Two angular contact bearings, 10 x 26 x 8 each, sit in a 26 mm bore and need clamping by their outer rings. Your part does this and takes up to 1,340 N when the screw pushes toward it.

Datum: screw axis and the free face of the outer bearing, in mm, counted outward. The housing's face lies 2 out, with M3 threads on a 34 circle at 0, 90, 180 and 270 degrees. The outer ring's face runs from about 21 to 26 in diameter; the inner ring, up to 17, turns at 3,000 rpm and must not be touched. A lock nut reaches in to the inner ring with a nose of 14 in diameter; its body, 19 across, starts 7 out. The channel floor is 21 from the axis. 300 a year.

Everything about this part is round except four holes, so I turn it from 6061 bar and drill the holes afterwards.

A spigot of 25.9 mm enters the bore and pushes on the outer ring. It is 2.5 mm long while the housing's face is only 2 mm out, so the flange stays 0.5 mm clear and the screws clamp the bearings, not the housing.

The centre hole is 19 mm. That clears the inner ring by 1 mm all round, and the lock nut's nose by 2.5 mm.

The flange is 4 mm thick, which ends 6.5 mm out, half a millimetre before the lock nut's body. Its diameter is 41 mm: enough to carry the M3 heads, and 0.5 mm short of the channel floor. At full thrust each screw takes 1,340 / 4 = 335 N, little for an M3.

The model, in FreeCAD:

```python
"""Z bearing cap. z runs along the screw axis and counts inward, toward the bearings; z = 0 is the flange's face toward the housing, 2.5 out from the outer bearing's free face."""

import math
import FreeCAD as App
import Part
from FreeCAD import Vector

CLEAR = {3: 3.4, 4: 4.5, 5: 5.5, 6: 6.6, 8: 9}  # ISO 273 medium
LEAD_IN = 0.5
SPIGOT = 2.5
CAP_FLANGE = 4
CAP_PLAY, CAP_LAND = 0.1, 7  # by so much a bearing cap's spigot and its bore are under the bearing's diameter
drive = {"bearing": 26, "cap": (41, 34, 3)}


def ring(d, angles):
    return [(d / 2 * math.cos(math.radians(a)), d / 2 * math.sin(math.radians(a))) for a in angles]


def cap_bolts(drive):
    return ring(drive["cap"][1], (0, 90, 180, 270))


bore, spigot, rim = (drive["bearing"] - CAP_LAND) / 2, (drive["bearing"] - CAP_PLAY) / 2, drive["cap"][0] / 2
points = [(bore, -CAP_FLANGE), (rim - LEAD_IN, -CAP_FLANGE), (rim, LEAD_IN - CAP_FLANGE), (rim, 0), (spigot, 0),
          (spigot, SPIGOT - LEAD_IN), (spigot - LEAD_IN, SPIGOT), (bore, SPIGOT)]
profile = Part.makePolygon([Vector(x, 0, z) for x, z in points + points[:1]])
cap = Part.Face(profile).revolve(Vector(0, 0, 0), Vector(0, 0, 1), 360)

holes = [Part.makeCylinder(CLEAR[drive["cap"][2]] / 2, CAP_FLANGE, Vector(x, y, -CAP_FLANGE)) for x, y in cap_bolts(drive)]
cap = cap.cut(holes)

result = cap
Part.show(result)
```
